This plate closes the top of a robot's torso and carries the shoulder cage. Measure x from the middle, y backward from the hip axis, z from the plate's top.

The cage's two walls stand on z = 0. They are 10 mm thick, centred on x = ±71, with M4 threads in their lower edges at y = -30, 42 and 122. When the robot is lifted by its handle, the worst of these screws pulls up with about 250 N.

Side plates close on x = ±92 with M4 screws at z = -5, y = -32, -13, 6, 25, 44, 84 and 125. A rear panel closes on y = 140 with M3 at z = -5, x = -60, 20 and 60. The chest cover has one M3 screw at x = 0, z = -5.5, on the front face, y = -50.

A power board stands on M3 pillars at x = ±59, y = -28 and 116. Its cables drop anywhere within x = ±50, y = 25 to 128. Indoor use; 20 a year.

The cables need much of the middle and nothing else loads it, so this becomes a frame: 10 mm thick, with an opening 106 mm wide and 165 long. 6061 plate, milled, gives the rim and the thin ledge in one piece.

The rim is 15 mm wide at the sides, for M4 threads 11 mm deep, and 11 mm at front and back for the M3 ones. Inside it, a pocket from below leaves a 4 mm ledge at the top. The cage screws come up through that ledge with their heads in the pocket, so nothing hangs below the plate.

A screw pulling 250 N sits 6 mm from the rim. Over a 20 mm width of ledge that is 1,500 N mm on 53 mm³, or 28 MPa, which is light for 6061. The board's pillars screw into the same ledge, with 4.5 mm of metal between their holes and the opening.

The part in CadQuery (millimetres):

```python
"""Deck. Here z counts up from the hip axis, so the plate's top, the brief's z = 0, lies at z = 285; x and y are the brief's."""

import math
import cadquery as cq

PITCH = {2.5: 0.45, 3: 0.5, 4: 0.7, 5: 0.8, 6: 1.0}
CLEAR = {2.5: 2.9, 3: 3.4, 4: 4.5, 5: 5.5, 6: 6.6}


def both(*points):
    """The points and their mirror images across the first coordinate."""
    return [(s * u, v) for u, v in points for s in (1, -1)]


INNER_X = 92
FRONT_Y = -50
BACK_Y = 140
DECK_Z, DECK_TOP, DECK_SKIN = 275, 285, 4
SIDE_BOLTS_TOP = (-32, -13, 6, 25, 44, 84, 125)
CHEST_BOLTS = [(x, 72) for x in (-82, -41, 0, 41, 82)] + [(0, 279.5)]
CAGE_X = 66
CAGE_T = 10
CAGE_BOLTS = both(*((CAGE_X + CAGE_T / 2, y) for y in (-30, 42, 122)))
PANEL_BOLTS = [(x, (DECK_Z + DECK_TOP) / 2) for x in (-60, 20, 60)]
POWER_Y = 44
POWER_HOLES = both((59, -72), (59, 72))


def oblong(x0, x1, y0, y1, height, radius=0):
    """A block standing on the deck's underside, its upright edges rounded."""
    block = (
        cq.Workplane("XY", origin=((x0 + x1) / 2, (y0 + y1) / 2, DECK_Z))
        .rect(x1 - x0, y1 - y0)
        .extrude(height)
    )
    return block.edges("|Z").fillet(radius) if radius else block


def holes(plane, centres, d, depth):
    return plane.pushPoints(centres).circle(d / 2).extrude(depth)


def tapped(body, plane, centres, size, depth):
    """Blind threads, drilled three pitches deeper."""
    drilled = depth + math.copysign(3 * PITCH[size], depth)
    return body.cut(holes(plane, centres, size, depth)).cut(
        holes(plane, centres, size - PITCH[size], drilled)
    )


thickness = DECK_TOP - DECK_Z
underside = cq.Workplane("XY", origin=(0, 0, DECK_Z))
front = cq.Workplane("XZ", origin=(0, FRONT_Y, 0))
back = cq.Workplane("XZ", origin=(0, BACK_Y, 0))

deck = (
    oblong(-INNER_X, INNER_X, FRONT_Y, BACK_Y, thickness)
    .cut(oblong(15 - INNER_X, INNER_X - 15, FRONT_Y + 11, BACK_Y - 11, thickness - DECK_SKIN, 6.5))
    .cut(oblong(-53, 53, FRONT_Y + 14, BACK_Y - 11, thickness, 6.5))  # the cables' way
    .cut(holes(underside, CAGE_BOLTS, CLEAR[4], thickness))
    .cut(holes(underside, [(x, POWER_Y + y) for x, y in POWER_HOLES], 3, thickness))
)
deck = tapped(deck, front, CHEST_BOLTS[-1:], 3, -7)

# The side plates' and the rear panel's threads
for s in (1, -1):
    side = cq.Workplane("YZ", origin=(s * INNER_X, 0, 0))
    deck = tapped(deck, side, [(y, (DECK_Z + DECK_TOP) / 2) for y in SIDE_BOLTS_TOP], 4, -s * 11)
deck = tapped(deck, back, PANEL_BOLTS, 3, 7)

result = deck
```
